A toggle latch holds a lunch carrier shut. This is the piece that the thumb moves. All sizes are from its pivot axis, with "down" along the strap that carries it.

- Pivot: a 3 mm rivet through a sleeve, 15 mm long and 6 mm across, in the end of a strap 14.3 mm wide.
- The strap's outer face lies 2.4 mm inboard for the first 15 mm down, then slopes outward at 13°. The piece must come to rest on it when shut.
- A wire loop, 2.2 mm thick, hooks into this piece from both sides and pulls up with 45 N, 60 N at worst.
- The pull itself must keep the latch shut, and a knock must not free it.
- Release effort at the thumb: 5 to 25 N.
- No sharp edges; washing at 70 °C; 100,000 a year.

The loop pulls on both sides of the strap, so the lever is a channel with its cheeks 15 mm apart, set by the sleeve. It is folded from 0.76 mm 304 sheet in a progressive die.

The loop's holes are 11.5 mm from the rivet. As the lever turns down, the loop's line crosses the rivet and ends about 3.7 mm inside it. There the lower end of the web lands on the strap's slope, and the loop's ends clear the strap by about 0.7 mm.

A tab 13.5 mm wide turns outward at the web's foot, 25 mm down, for the thumb. Release takes about 45 × 3.7 / 25 = 7 N plus friction, near 10 N.

The holes are 3.2 and 2.4 mm, 0.2 mm over their pins, since each pin passes two cheeks. At 60 N each loop hole bears 30 / (2.2 × 0.76) = 18 MPa. The cheeks are round about the rivet and taper to the tab.

CAD program (FreeCAD, mm):

```python
"""Latch lever."""

from math import cos, radians, sin, sqrt, tan

import FreeCAD as App
import Part
from FreeCAD import Vector

LEVER_T, LEVER_GAP, WEB_X, WEB_TOP, WEB_END, THUMB_L, THUMB_R = 0.76, 15, 6.5, 2, 23.5, 8.5, 1
CHEEK_R, CHEEK_TAPER, CHEEK_TIP_R = 4.5, 20, 1
RIVET_D = 3
PIN_PLAY = 0.2
LOOP_D = 2.2
LOOP_X = 2.2
LOOP_Z = 11.3

WEB_Y = LEVER_GAP / 2 - LEVER_T
LEVER_HOLES = [(0, 0, RIVET_D + PIN_PLAY), (LOOP_X, -LOOP_Z, LOOP_D + PIN_PLAY)]


def edge_at(shape, point):
    """The edge whose middle is nearest to the point."""
    return min(shape.Edges, key=lambda e: e.CenterOfMass.distanceToPoint(point))


def block(x, y, r):
    """A block out to x and y on both sides, with its upright edges at +X rounded."""
    box = Part.makeBox(2 * x, 2 * y, 3 * WEB_END, Vector(-x, -y, -1.5 * WEB_END))
    return box.makeFillet(r, [edge_at(box, Vector(x, side * y, 0)) for side in (-1, 1)])


def cheek():
    """The lever seen from the side: round about the rivet, and tapering to the thumb tab."""
    taper = radians(CHEEK_TAPER)
    y = -LEVER_GAP
    brow = Vector(-CHEEK_R * cos(taper), y, -CHEEK_R * sin(taper))
    tip = Vector(brow.x + (WEB_END + brow.z) * tan(taper), y, -WEB_END)
    shoulder = Vector(sqrt(CHEEK_R**2 - WEB_TOP**2), y, -WEB_TOP)
    arc = Part.Arc(brow, Vector(0, y, CHEEK_R), shoulder).toShape()
    sides = Part.makePolygon([shoulder, Vector(WEB_X, y, -WEB_TOP), Vector(WEB_X, y, -WEB_END), tip, brow])
    outline = Part.Face(Part.Wire([arc] + sides.Edges)).extrude(Vector(0, 2 * LEVER_GAP, 0))
    outline = outline.makeFillet(CHEEK_TIP_R, [edge_at(outline, Vector(tip.x, 0, tip.z))])
    for x, z, d in LEVER_HOLES:
        hole = Part.makeCylinder(d / 2, 4 * LEVER_GAP, Vector(x, -2 * LEVER_GAP, z), Vector(0, 1, 0))
        outline = outline.cut(hole)
    return outline


# the cheeks, bent back from the web
lever = (
    block(WEB_X, LEVER_GAP / 2 + LEVER_T, 2 * LEVER_T)
    .cut(block(WEB_X - LEVER_T, LEVER_GAP / 2, LEVER_T))
    .common(cheek())
)

# the web, bent out into the thumb tab
bend = Vector(WEB_X + LEVER_T, -WEB_Y, -WEB_END - LEVER_T)
halfway = Vector(-sqrt(0.5), 0, -sqrt(0.5))
inner = [bend + Vector(-LEVER_T, 0, 0), bend + halfway * LEVER_T, bend + Vector(0, 0, -LEVER_T)]
outer = [bend + Vector(0, 0, -2 * LEVER_T), bend + halfway * (2 * LEVER_T), bend + Vector(-2 * LEVER_T, 0, 0)]
tab = Part.makePolygon([inner[2], inner[2] + Vector(THUMB_L, 0, 0), outer[0] + Vector(THUMB_L, 0, 0), outer[0]])
upright = Part.makePolygon(
    [outer[2], Vector(WEB_X - LEVER_T, -WEB_Y, -WEB_TOP), Vector(WEB_X, -WEB_Y, -WEB_TOP), inner[0]]
)
profile = Part.Wire([Part.Arc(*inner).toShape()] + tab.Edges + [Part.Arc(*outer).toShape()] + upright.Edges)
web = Part.Face(profile).extrude(Vector(0, 2 * WEB_Y, 0))

lever = lever.fuse(web).removeSplitter()
corners = [Vector(bend.x + THUMB_L, side * WEB_Y, bend.z - 1.5 * LEVER_T) for side in (-1, 1)]
lever = lever.makeFillet(THUMB_R, [edge_at(lever, corner) for corner in corners])

result = lever
Part.show(result)
```
